Design the catch that a hood latch grips on an outdoor robot. It hangs from a 25 mm square cross tube behind the hood.

Measured from the middle of the tube's underside:
- The hood's inner face lies 26.5 mm forward. The hood should rest against the catch there.
- The latch's pawl comes in from the side. Its gripping face looks forward and lies 6 mm forward of the datum. It is 10 mm high, its centre 25 mm down, and it reaches 5 mm past the catch's middle plane.
- To open, the pawl swings away backward, so the space behind and level with it stays free.
- A tug on the hood loads each catch with 200 N forward.
- The hood is upright up to the height of the datum, and leans back over the tube from there.

There are two in each machine, 400 a year. They see damp and dust.

The latch needs a blade of the right depth between hood and pawl, so the two working edges come first. The front edge stops 0.05 mm short of the hood's inner face, and the back edge 0.3 mm short of the pawl's face, which makes the blade 20.15 mm deep. It runs to 39 mm below the tube, past the pawl's lower edge.

The blade hangs mostly ahead of the tube, so above the pawl the profile steps back to a 23 mm long foot under it, of which the front 1.5 mm stand out ahead of the tube. The step starts 4 mm above the pawl, which can swing out beneath it.

An 8 mm plate on edge is plenty: 200 N × 25 mm = 5 N m on the 23 × 8 mm foot gives 7 MPa, and 10 MPa on the 19.5 × 8 mm that bear on the tube's flat, behind its rounded corner. The thickness is there for the weld and for the pawl's grip; the pawl passes its far face by 1 mm. The outline is laser-cut from S235, so both edges come from one cut.

The 0.3 mm behind the blade leave room for its coat. Against the damp it is powder-coated together with the frame, which adds 0.06 to 0.1 mm to each edge. With its back edge cut right on the pawl's face, the blade would grow to between 20.57 and 20.65 mm, and hood and pawl leave 20.5 mm. Cut 20.15 mm deep, it grows to between 20.27 and 20.35 mm, and the pawl closes with 0.15 to 0.23 mm of play.

The model, in OpenSCAD:

```openscad
// Keeper. The hood's foot lies on its front edge, and a latch's pawl grips its back.
//
// Drawn from the side in the robot's coordinates: x runs backward, y up from the floor, and z through the plate.
// The brief's datum, the middle of the tube's underside, lies at x = -624, y = 543.

$fn = 96;

WALL = 3.5;
HOOD_FACE_X = -654;
CATCH_Z = 518;
PAWL = [66, 24, 4, 10];
PLATE = 8;
COAT_ROOM = 0.3;  // for the powder coat on both edges, and the pawl's play

CATCH_TUBE_X = -624;
CATCH_TUBE_FOOT = CATCH_Z + 25;

front = HOOD_FACE_X + WALL + 0.05;
back = HOOD_FACE_X + PAWL[1] - COAT_ROOM;
tail = CATCH_TUBE_X + 9;
low = CATCH_Z - 14;

function unit(v) = v / norm(v);

// Points of the arc with radius r in the corner at here.
function arc(before, here, after, r) =
    let (
        u = unit(before - here),
        v = unit(after - here),
        half = acos(u * v) / 2,
        centre = here + unit(u + v) * r / sin(half),
        spoke = here + u * r / tan(half) - centre,
        start = atan2(spoke[1], spoke[0]),
        sweep = sign(cross(v, u)) * (180 - 2 * half),
        steps = ceil($fn * abs(sweep) / 360)
    )
    [for (i = [0 : steps]) let (a = start + sweep * i / steps) centre + r * [cos(a), sin(a)]];

// A face inside rounded corners [x, y, radius].
module outline(corners) {
    count = len(corners);
    points = [for (corner = corners) [corner[0], corner[1]]];
    polygon([
        for (k = [0 : count - 1])
            each corners[k][2] > 0
                ? arc(points[(k + count - 1) % count], points[k], points[(k + 1) % count], corners[k][2])
                : [points[k]]
    ]);
}

linear_extrude(height = PLATE)
    outline([
        [front, low, 2],
        [back, low, 2],
        [back, CATCH_Z + 9, 3],
        [tail, CATCH_Z + 17, 2],
        [tail, CATCH_TUBE_FOOT, 0],
        [CATCH_TUBE_X - 14, CATCH_TUBE_FOOT, 0],
        [front, CATCH_Z + 12, 4]
    ]);
```
